When power fails, a sprung pin rises beside a robot joint's motor shaft and must catch this part within 100° of shaft turn, at up to 2020 rpm. The part is squeezed between two clutch plates, 39 mm outside, on a 30 mm seat, and slips there at up to 6.2 Nm, so that it need stop only itself at once. The pin's head is 10 mm across and 2 mm high, centred 56 mm from the shaft's axis; a 2.5 mm plunger stands on the middle of that head and must never be struck. Such stops at speed are rare. The space is dry and closed, and 10,000 pieces are needed a year.

Four arms come past the pin every 90°; three would let the shaft turn 120°. They end 53.9 mm from the axis, which overlaps the pin's head by 2.9 mm and clears the plunger by 0.85 mm.

Slipping at 6.2 Nm loads an arm with only about 120 N. The blow is worse: at 2020 rpm the star itself holds about 0.37 J, which it must take up by bending. So it is light and springy, blanked from hard spring-steel strip 1.5 mm thick.

The arms widen from 3 mm at the tip by 7.5° a side and run into the ring with 16 mm fillets, which spreads the bending. The ring is only 4.4 mm wide, the width of the clutch's lining, and bends with them. By estimate its edge may still yield at top speed, so this must be tested; it suits rare stops only.

The model, in build123d:

```python
"""Large brake star."""

import math
from build123d import *

RING_WALL = 1.2
FLANGE_FLOOR = 4
PRELOAD_GAP = 1.5
CLIP_ROOM = 3.2
HUB_COLLAR_HEIGHT = 4.5
WIRE_TUBE = 15
TUBE_NUT = (17, 2)
TUBE_SEAL = (WIRE_TUBE, 21, 3)
STAR_BORE = 30.2
STAR_THICK = 1.5
ARM_TIP, ARM_TAPER, ARM_FILLET, ARM_FOOT = 3, 7.5, 16, 39  # an arm blends into the star's ring within ARM_FOOT degrees to each side
CLUTCH = 39
CLUTCH_THICK = 1
PIN_ANGLE = 120
PIN_LENGTH = 15
PIN_TRAVEL = 3
SPRING_FITTED = 8
PLUNGER = 2.5
ENCODER_THICK = 2
ENCODER_GAP = 0.5
ENCODER_RECESS = 1.3
ENCODER_HUB = 1.3
ENCODER_SHIM, ENCODER_PILOT = 0.5, 2  # each ring has its own shim, picked in steps of 0.05 to give the gap
READER_HEIGHT = 2.5
PLATE_THICK = 2
PILLAR = 13
SPACER = 9
DRIVE_PLUGS = {"port power": ("Power", -8), "port bus": ("Signal", 19), "centre bus": ("Signal", 40), "centre power": ("Power", 67),
               "brake": ("Brake", 138), "output encoder": ("Sensor", 166), "motor encoder": ("Sensor", 288)}
MOTOR_PLUG_ANGLE = 243


def sin(angle):
    return math.sin(math.radians(angle))


def cos(angle):
    return math.cos(math.radians(angle))


def tan(angle):
    return math.tan(math.radians(angle))


class Size:
    """One size of joint module. Its z runs from the housing's output face toward the lid, its x into the side port."""

    def __init__(self, **sizes):
        vars(self).update(sizes)
        self.seat, self.bearing_outer, self.bearing_width = self.bearing
        self.front_bearing = self.floor + FLANGE_FLOOR + PRELOAD_GAP
        self.spline = self.front_bearing + self.bearing_width - 0.5
        self.race = self.spline + self.spline_width
        self.deck = self.race + self.race_width + self.brim
        self.cam, self.collar = self.spline + 1.5, self.race + 3
        self.bulkhead = self.deck + self.bulkhead_thick
        self.hub = self.bulkhead - 1.5
        self.rear_bearing = self.hub - self.bearing_width
        self.seal_step = self.rear_bearing - CLIP_ROOM
        self.lip_seal = self.seal_step - self.seal[2]
        self.stator = self.bulkhead + 1 + self.winding
        self.stator_top = self.stator + self.stack
        self.star = self.stator_top + self.winding + 3.5
        self.spring_seat, self.snap = self.stator_top + HUB_COLLAR_HEIGHT, self.star + STAR_THICK + CLUTCH_THICK
        self.spring_room = self.star - CLUTCH_THICK - self.spring_seat
        self.shaft_end, self.set_screw = self.spring_seat - 0.5, self.spring_seat - HUB_COLLAR_HEIGHT / 2
        self.boss = self.star - PIN_TRAVEL
        self.plate = self.boss + PILLAR
        self.plate_top = self.plate + PLATE_THICK
        self.motor_ring = self.plate - READER_HEIGHT - ENCODER_GAP - ENCODER_THICK
        self.output_ring = self.plate_top + READER_HEIGHT + ENCODER_GAP
        self.hub_end = self.motor_ring + ENCODER_RECESS - ENCODER_SHIM
        self.tube_seal = self.hub_end - ENCODER_PILOT - TUBE_SEAL[2]
        self.tube_shoulder = self.output_ring - ENCODER_HUB - ENCODER_SHIM
        self.tube_nut = self.output_ring + ENCODER_THICK
        self.tube_end = self.tube_nut + TUBE_NUT[1] + 0.3
        self.board = self.plate_top + SPACER
        self.pin_circle = self.motor / 2 + 5
        self.pin_floor = self.star - PIN_LENGTH - SPRING_FITTED
        self.ring_seat = self.radius - RING_WALL
        self.plugs = {**DRIVE_PLUGS, "motor": ("Terminal" if self.vee else "Motor", MOTOR_PLUG_ANGLE)}


LARGE = Size(name="Large", radius=75.5, crossing=81, port=81, band=14, crotch=3, blend=35,
             rim=55, slope=19, top=85, lean=7, edge=13, lid_circle=64, posts={30: 35, 90: 30, 150: 20, 210: 20, 270: 30, 330: 35},
             vee=(56.5, 59, 62), clamp_screw=69, port_floor=26, floor=-2, screw_seat=-2,  # bore, neck and rim radius of the toothed flange
             gear_size=32, gear=142, gear_circle=132, race_split=116, race_width=24, roller=5, brim=3.5, flex=82,
             spline_outer=110, spline_circle=100, spline_width=14, screw=5, gear_screw=35, flange_screw=40,
             bearing_name="6005", bearing=(25, 47, 12), seal=(32, 50, 7), seal_lead=3, cam_bore=30, shaft_bore=18, bulkhead_thick=5, wave=(5, 0.4, 2.4, 130),
             motor=102, air_gap=66, rotor_bore=52, stack=36, winding=6, torque=(3.9, 9), wire=2.4,
             board_name="Large", board_radius=41, board_circle=35.5, plug_circle=33, wire_drop=61, arms=4, turns=6,
             grams=dict(flex=330, spline=440, cam=420, outer=950, inner=760, stator=1140, rotor=360))
DOWN = (Align.CENTER, Align.CENTER, Align.MAX)


def polar(radius, angle, z=0):
    return Vector(radius * cos(angle), radius * sin(angle), z)


def outline(points, plane=Plane.XZ):
    """A sketch from corner points; a third number rounds that corner."""
    with BuildSketch(plane) as sketch:
        with BuildLine():
            FilletPolyline(*[p[:2] for p in points], radius=[p[2] if len(p) > 2 else 0 for p in points], close=True)
        make_face()
    return sketch.sketch


def holes_at(places, diameter, depth):
    with Locations(*places):
        Cylinder(diameter / 2, depth, align=DOWN, mode=Mode.SUBTRACT)


def star_outline(s):
    """A narrow ring with tapered arms. Ring and arm bend together, evenly stressed, and take up the star's own momentum when the pin springs in at top speed."""
    hub, tip, pitch = CLUTCH / 2, s.pin_circle - PLUNGER / 2 - 0.85, 360 / s.arms
    root = (hub - (ARM_TIP / 2 + tip * tan(ARM_TAPER)) * sin(ARM_FOOT)) / (cos(ARM_FOOT) - tan(ARM_TAPER) * sin(ARM_FOOT))
    foot, middle = ARM_TIP / 2 + (tip - root) * tan(ARM_TAPER), polar(hub / cos(pitch / 2 - ARM_FOOT), pitch / 2)
    rows = [(root, -foot, ARM_FILLET), (tip, -ARM_TIP / 2, 1), (tip, ARM_TIP / 2, 1), (root, foot, ARM_FILLET), (middle.X, middle.Y, hub)]
    turns = [PIN_ANGLE + (k + 0.5) * pitch for k in range(s.arms)]
    return [(x * cos(a) - y * sin(a), x * sin(a) + y * cos(a), r) for a in turns for x, y, r in rows]


s = LARGE

with BuildPart() as star:
    extrude(outline(star_outline(s), Plane.XY), STAR_THICK)
    holes_at([Pos(0, 0, STAR_THICK)], STAR_BORE, STAR_THICK)

result = star.part
```
